Each welding robot needs a plate with maker, type, serial number, year, mass and supply data, readable for the machine's life. We build 300 a year, each with its own number.

It goes on the right side of the cast, painted base. The flat there leans back 5°. It is 73 mm wide at its lower edge, 83 at its upper edge and 97 high, with rounded casting edges all round. Behind the wall is the cable room, so we do not want it drilled. The plate carries no load. It sees weld spatter, grinding dust and wiping with solvent, and people brush past it.

A plate 62 × 78 mm fits the flat with at least 5 mm to spare at each side, and leaves a useful area for the data.

The wall must not be drilled, so the plate has no holes and is glued on. That asks for a light, flat sheet: 0.8 mm of aluminium 5052-H32. Anodising gives a surface that takes lasting marking and stands up to solvent and dust better than a printed film.

It is laser-cut, because 300 a year would not repay a stamping tool. The corners are rounded to 3 mm, so they neither catch a sleeve nor start to lift.

The model, in CadQuery:

```python
"""Name plate."""

import cadquery as cq

NAME_PLATE, NAME_SHEET = (62, 78, 3), 0.8  # width, height, corner radius

width, height, r = NAME_PLATE
result = cq.Workplane("XY").rect(width, height).extrude(NAME_SHEET).edges("|Z").fillet(r)
```
